A pool cleaner's stern needs a panel that closes the gap between its side shells, yet lets air and water pass as the machine sinks and drains. Taking x from the centreline, z from the ground and depth aft from the chassis's rear wall, the shells end at x ±124, with their faces about 44 mm aft at z 106 and 20 mm aft at z 182; the wall offers four spigots, 5.8 mm across and 1.2 high with 3.9 mm holes, at x ±36 and ±80, z 122, and on them hang 1.5 mm rubber drain flaps that the panel must clamp. The lid's edge closes above at z 193, and its two hinge domes, 50 × 32 mm at x ±97 and 8 mm aft, turned 12° with their outer ends forward, swing down through the panel's top edge about an axis 13 mm aft at z 198; 20,000 a year, in sun and chlorinated water.

I mould the panel in ASA, which keeps its colour in the sun, with a 3.5 mm wall. It carries on the curve of the shells, ends 0.6 mm short of them at the top and, by the draft of its ends, 1 mm at the foot, and stops at z 190.5, under the lid's edge.

The choice that shapes it is the draw. If the mould opens fore and aft, the vents and the screw bosses all form without slides. The four bosses are some 50 mm long, so I core them from outside and leave only the first 15 mm as a pilot for the screws. At 7.7 mm across they overlap the 5.8 mm spigots, seat on them and squeeze the flaps from 1.5 to 1.2 mm, a fifth.

A curved vent, 228 mm wide and up to 11 high, lies close to the top edge, where air would otherwise be trapped. A larger one below it, 36 mm high, passes water. Two notches clear the hinge domes by 1.5 mm.

Open from end to end, the vents would leave two strips too weak. The one above the upper vent would run 228 mm without a stay, 4 mm high and only 1 mm thick at its top, so a finger's 10 N down on its middle would bend it to about 47 MPa, and ASA yields at some 45; the one between the vents, 5 mm high over 212 mm, would bear about 27 N. So four uprights cross both vents, 4 mm wide and as thick as the wall, at x ±23 and ±69. They cut the spans to 46 mm and the stress to 47 × 46/228 = 9.5 MPa, so the upper strip bears nearly 50 N from above. A push forward bends the uprights too, so there it bears less, about 14 N if the strip's curve is left out. The uprights take 8% of the openings.

CAD program (CadQuery, mm):

```python
"""Rear panel. x and z are the brief's; y points forward, so aft is -y, and the chassis's rear wall stands at y = -157."""

import math
import cadquery as cq

DRAFT = 0.6  # usual draft of mouldings, degrees
SIDES = (1, -1)
X = cq.Vector(1, 0, 0)
MID = 3.5
TUB_REAR = -157
TUB_TOP = 160
PANEL_SCREWS_X, PANEL_SCREWS_Z, PANEL_PILOT = (36, 80), 122, 15
SPIGOT_H = 1.2
SKIN = [
    (100, [(0, 213), (60, 213), (118, 212), (158, 206), (178, 187), (188, 157), (193, 110), (195, 40), (195, -40), (193, -102), (188, -141), (176, -170), (153, -191),
           (120, -203), (64, -211), (0, -213)]),
    (140, [(0, 208), (60, 208), (117, 207), (155, 202), (175, 185), (186, 156), (191, 110), (193, 40), (193, -40), (191, -102), (186, -140), (174, -168), (151, -188),
           (119, -200), (64, -207), (0, -209)]),
    (165, [(0, 201), (60, 201), (114, 200), (150, 195), (171, 180), (183, 154), (188, 110), (190, 40), (190, -40), (187, -101), (181, -138), (168, -164), (146, -183),
           (116, -194), (63, -200), (0, -202)]),
    (182, [(0, 193), (60, 193), (108, 191), (140, 185), (160, 171), (173, 148), (181, 107), (184, 40), (184, -40), (177, -99), (167, -133), (154, -155), (135, -172),
           (110, -183), (61, -191), (0, -194)]),
    (192, [(0, 186), (60, 186), (101, 183), (126, 174), (143, 159), (157, 139), (169, 103), (177, 40), (176, -40), (165, -96), (151, -129), (138, -148), (121, -163),
           (101, -172), (58, -182), (0, -186)]),
]
SKIRT_Z, DECK_Z = 106, SKIN[-1][0]
SHELL_WALL = 3.5
TRIM_Z = 172
SEAM = 0.6
REAR_SEAM_X = 124
PANEL_END = -168
UPPER_VENT = [(114, 180), (84, 183), (0, 186)], [(114, 178), (84, 176), (0, 175)]  # top and bottom edge, x and z
LOWER_VENT = [(106, 170, 3), (92, 134, 14)]  # x, z and corner radius
UPRIGHTS_X, UPRIGHT_W = (23, 69), 4  # they stay the strips above and between the vents
KNUCKLE_X, KNUCKLE_Y, KNUCKLE_L, KNUCKLE_R, KNUCKLE_TURN = 97, -165, 25, 16, 12
HINGE_Z = 198


def both(half):
    """An outline from its right half."""
    return [*half, *[(-u, v) for u, v in half[::-1] if u]]


def turned(profile, at):
    """Revolves a profile of (radius, depth) about the -y direction from a point."""
    points = [(r, -depth) for r, depth in profile]
    return cq.Workplane("XY", origin=at).polyline(points).close().revolve(360, (0, 0, 0), (0, 1, 0))


def rod(at, d, length, draft=0):
    """A round pin aft from a point; with draft it narrows, with negative draft it widens."""
    return turned([(0, 0), (d / 2, 0), (d / 2 - lean(length, draft), length), (0, length)], at)


def pilot(screw):
    return round(0.8 * screw, 1)


def boss(mouth, screw, length, depth):
    """A screw boss from its mouth into the piece, with its pilot hole and lead-in."""
    return rod(mouth, 2.2 * screw, length, -DRAFT).cut(pilot_hole(mouth, screw, depth))


def pilot_hole(mouth, screw, depth):
    r = pilot(screw) / 2
    return turned([(0, 0), (r + 0.4, 0), (r + 0.02, 0.6), (r + 0.02 - lean(depth), depth), (0, depth)], mouth)


def lean(length, draft=DRAFT):
    return length * math.tan(math.radians(draft))


def polar(r, angle):
    return r * math.cos(math.radians(angle)), r * math.sin(math.radians(angle))


def oval(half, z, spacing):
    """A closed smooth outline at the height z through its right half, which runs from front to rear."""
    knots = [0]
    for a, b in zip(spacing, spacing[1:]):
        knots.append(knots[-1] + math.dist(a, b))
    return cq.Wire.assembleEdges(
        [cq.Edge.makeSpline([cq.Vector(s * x, y, z) for x, y in half], tangents=[X * s, X * -s], parameters=knots, scale=False) for s in SIDES]
    )


def hull(rows, wall):
    """A smooth solid through rows of (z, half outline), or the room a wall's thickness inside it, open below."""
    grid = [[cq.Vector(x, y, z) for x, y in half] for z, half in rows]
    sections = []
    for k, row in enumerate(grid):
        normals = []
        for i in range(len(row)):
            round_ = X if i == 0 else X * -1 if i == len(row) - 1 else (row[i + 1] - row[i]).normalized() + (row[i] - row[i - 1]).normalized()
            upward = sum(((b[i] - a[i]).normalized() for a, b in zip(grid[max(k - 1, 0):k + 1], grid[max(k - 1, 0) + 1:k + 2])), cq.Vector())
            normals.append(upward.cross(round_).normalized())
        drop = 0 if k == 0 else 1 if k == len(grid) - 1 else sum(n.z for n in normals) / len(normals)
        inner = [p - cq.Vector(n.x, n.y, 0) * (wall * (1 - drop * n.z) / (1 - n.z ** 2)) for p, n in zip(row, normals)]
        sections.append(oval([(p.x, p.y) for p in inner], rows[k][0] - wall * drop - (k == 0) * wall / 4, rows[0][1]))
    return cq.Solid.makeLoft(sections)


def skin(wall=0):
    (z0, low), (z1, high) = SKIN[:2]
    skirt = lambda f: (z0 + f * (z1 - z0), [(x + f * (u - x), y + f * (v - y)) for (x, y), (u, v) in zip(low, high)])  # keeps its draft even
    return cq.Workplane(obj=hull([skirt(-0.5), SKIN[0], skirt(0.5), *SKIN[1:]], wall))


def knuckle_room(side):
    """The notch in the rear panel in which a hinge's dome swings."""
    floor = cq.Plane(origin=(0, KNUCKLE_Y - KNUCKLE_R, HINGE_Z - 12), xDir=(1, 0, 0), normal=(0, *polar(1, 88)))
    return (
        cq.Workplane("XY", origin=(side * KNUCKLE_X, KNUCKLE_Y, TRIM_Z))
        .ellipse(KNUCKLE_L + 1.5, KNUCKLE_R + 1.5, rotation_angle=side * KNUCKLE_TURN)
        .extrude(DECK_Z)
        .intersect(cq.Workplane(floor).rect(400, 100).extrude(50))
    )


def rear_face(z):
    """The outside of the chassis's rear wall."""
    return TUB_REAR - lean(TUB_TOP - z)


(top, bottom), seat = UPPER_VENT, rear_face(PANEL_SCREWS_Z) - SPIGOT_H
vent_plane = cq.Workplane("XZ", origin=(0, -150, 0))
upper_vent = (
    vent_plane.spline(both(top))
    .lineTo(-bottom[0][0], bottom[0][1])
    .spline(both(bottom)[::-1])
    .close()
    .extrude(70)
)
(_, _, top_radius), (_, _, bottom_radius) = LOWER_VENT
lower_vent = (
    cq.Workplane("XZ", origin=(0, -150, 0))
    .polyline(both([(x, z) for x, z, _ in LOWER_VENT]))
    .close()
    .extrude(70)
    .edges("|Y").edges(">Z").fillet(top_radius)
    .edges("|Y").edges("<Z").fillet(bottom_radius)
)
uprights = (  # the wall stays here, as uprights
    cq.Workplane("XZ", origin=(0, -150, 0))
    .pushPoints([(s * x, 150) for x in UPRIGHTS_X for s in SIDES])
    .rect(UPRIGHT_W, 100)
    .extrude(70)
)
vents = upper_vent.union(lower_vent).cut(uprights)

bosses = cq.Workplane("XY")
for x in PANEL_SCREWS_X:
    for s in SIDES:
        bosses = bosses.add(boss((s * x, seat, PANEL_SCREWS_Z), MID, 60, PANEL_PILOT + 1))
bosses = bosses.combine().intersect(skin(SHELL_WALL / 2))

bounds = (
    cq.Workplane("XZ", origin=(0, PANEL_END, 0))
    .moveTo(0, (SKIRT_Z + DECK_Z - 1.5) / 2)
    .rect(2 * (REAR_SEAM_X - SEAM), DECK_Z - 1.5 - SKIRT_Z)
    .extrude(220 + PANEL_END, taper=DRAFT)
)
lid_room = cq.Solid.extrudeLinear(  # room for the lid's edge to swing
    oval([(x * 1.003, y * 1.003) for x, y in SKIN[-1][1]], TRIM_Z, SKIN[0][1]), [], cq.Vector(0, 0, DECK_Z - TRIM_Z)
)

panel = skin().cut(skin(SHELL_WALL)).intersect(bounds).cut(lid_room)
for s in SIDES:
    panel = panel.cut(knuckle_room(s))
panel = panel.cut(vents).union(bosses)
for x in PANEL_SCREWS_X:
    for s in SIDES:
        panel = panel.cut(rod((s * x, seat - PANEL_PILOT, PANEL_SCREWS_Z), MID, 60, -DRAFT))  # cores out the long boss

result = panel
```
